Design the water block between the tether fitting and the dry hull. If the fitting floods at 10 bar (15 in test), nothing may pass, either around the block or along its leads, and one failed seal must not be enough to let water in. Measure from the plane where the fitting's elbow meets the stern cap. The cap has a flat-bottomed bore 28 across and 9 deep, the elbow one 28 across and 15.4 deep, beyond which it narrows to 26; both have a 1.2 entry taper. Nothing seals the plane itself, so the sea reaches the block there and must not get into the fitting either. Eight leads leave through a 12 mm hole in the cap, 5 off the axis, with a 12.1 mm grommet. Opposite it, 8 off the axis, the cap has a 3.2 hole to stop rotation. In the elbow, the leads plug into a round socket 18 across that reaches from 8 to 22 above the plane and is set in resin. We build 60 a year.

The block is a short plug, 27.9 across and 24 long, shut in between cap and elbow with 0.4 of end play. It needs no thread. Two grooves for 1.5 mm O-rings lie in each bore, so either end still seals if one ring fails. All four are clear of the entry tapers.

A cup 22.5 across and 17 deep faces the elbow. It holds the socket and the resin that closes the way along the leads. The 7 mm floor backs the resin, and water pressure seats the block on the bottom of the cap's bore.

The floor has the 12 mm lead hole and a reamed hole for a 3 mm dowel, which enters the cap's 3.2 hole. Everything else is round, so it is turned from aluminium 6061-T6 bar. The thinnest wall, behind the upper grooves, is 1.55 mm and is filled with resin.

CAD program (CadQuery, mm):

```python
"""Elbow stub."""

import cadquery as cq

GROOVE = {1.5: (1.2, 2), 2: (1.6, 2.7), 3: (2.4, 4), 5.3: (4.25, 6.3)}  # O-ring cord: depth and width for 20% squeeze
SLIP, TIGHT = 0.05, 0.02  # off a spigot's radius; off a dowel's hole

ELBOW_STUB_R, ELBOW_STUB_ENDS, ELBOW_STUB_RINGS = 14, (-9, 15), (-8, -4.8, 6, 10.5)
STUB_CUP = (22.5, -2)
STUB_DOWEL = (3, 8)
STUB_DOWEL_AT = 8
TETHER_HOLE = 12
TETHER_OFFSET = 5


def groove(bore_r, z, cord):
    """The ring that a spigot's O-ring groove takes, which starts at z."""
    depth, width = GROOVE[cord]
    return cq.Workplane("XY", origin=(0, 0, z)).circle(bore_r).circle(bore_r - depth).extrude(width)


def make_elbow_stub():
    """The hull's water block, with two O-rings in the stern cap and two in the elbow. A socket with solid pins is potted in its cup"""
    bottom, top = ELBOW_STUB_ENDS
    stub = (
        cq.Workplane("XY", origin=(0, 0, bottom))
        .circle(ELBOW_STUB_R - SLIP)
        .extrude(top - bottom)
        .edges("%CIRCLE")
        .chamfer(0.3)
        .faces(">Z")
        .workplane()
        .hole(STUB_CUP[0], top - STUB_CUP[1])
        .pushPoints([(0, -TETHER_OFFSET)])
        .hole(TETHER_HOLE)
        .pushPoints([(0, STUB_DOWEL_AT)])
        .hole(STUB_DOWEL[0] - TIGHT)
    )
    for z in ELBOW_STUB_RINGS:
        stub = stub.cut(groove(ELBOW_STUB_R, z, 1.5))
    return stub


result = make_elbow_stub()
```
